A holding brake clamps a disc between two flat plates. The disc carries a friction ring on each side and passes the torque to a toothed hub on the motor's shaft, which is the datum.

- Friction rings: Ø128 × Ø104, 2 mm thick, bonded on. Disc and rings together measure 5.8 mm; any error in the disc goes straight into the brake's release gap, and 0.01 mm is allowed.
- Hub: involute spline, module 2, 34 teeth, 20°, Ø72 over the tips and Ø63 at the roots. The disc must float along it by itself when released.
- Clamping force 1080 N; torque 50 N m.
- Room: Ø130, inside a ring of screws and spacers.
- Turns at 3000 rpm near an energised magnet, in a closed, warm space.
- Quantity: 4,000 a year.

Rust in the spline or a pull from the nearby magnet would stop the disc from floating. Stainless 304 avoids both. It is laser-cut with its teeth in one pass, and both faces are then ground to hold 0.01 mm.

The rings take 4 of the 5.8 mm, so the disc is 1.8 mm thick. That is enough at the teeth: 50 N m at the 34 mm pitch radius is 1470 N, or 43 N a tooth. Each flank bears on 1.8 × 3.6 mm, which gives 7 MPa. Even with a quarter of the teeth working it stays under 30 MPa.

Each flank has 0.15 mm of play, so the disc slides without sticking. The price is about 0.5° of free turning at the brake. The teeth stop 0.9 mm short of the hub's roots, and the gaps between them are 0.4 mm deeper than its tips, so only flanks touch. The outside matches the rings at Ø128.

The model, in CadQuery:

```python
"""Brake disc."""

import math
import cadquery as cq

DISC_D = 128
DISC_T = 1.8
SPLINE_MODULE = 2
SPLINE_TEETH = 34
SPLINE_PLAY = 0.15


def polar(radius, degrees):
    return radius * math.cos(math.radians(degrees)), radius * math.sin(math.radians(degrees))


def spline_outline(root, tip, play):
    """Involute teeth of 20 degrees between two radii, each flank moved out by play."""
    pitch_r = SPLINE_MODULE * SPLINE_TEETH / 2
    base = pitch_r * math.cos(math.radians(20))
    involute = lambda r: math.degrees(math.tan(a := math.acos(min(base / r, 1))) - a)
    half = lambda r: 90 / SPLINE_TEETH + involute(pitch_r) - involute(r) + math.degrees(play / r)
    mid, step = (root + tip) / 2, 360 / SPLINE_TEETH
    outline = cq.Workplane("XY").moveTo(*polar(root, -half(root)))
    for middle in (k * step for k in range(SPLINE_TEETH)):
        outline = (
            outline
            .threePointArc(polar(mid, middle - half(mid)), polar(tip, middle - half(tip)))
            .threePointArc(polar(tip, middle), polar(tip, middle + half(tip)))
            .threePointArc(polar(mid, middle + half(mid)), polar(root, middle + half(root)))
            .threePointArc(polar(root, middle + step / 2), polar(root, middle + step - half(root)))
        )
    return outline.close()


SPLINE_TIP = SPLINE_MODULE * (SPLINE_TEETH / 2 + 1)
SPLINE_ROOT = SPLINE_TIP - 2.25 * SPLINE_MODULE

disc = (
    cq.Workplane("XY")
    .circle(DISC_D / 2)
    .extrude(DISC_T)
    .cut(spline_outline(SPLINE_ROOT + 0.9, SPLINE_TIP + 0.4, SPLINE_PLAY).extrude(DISC_T))
)

result = disc
```
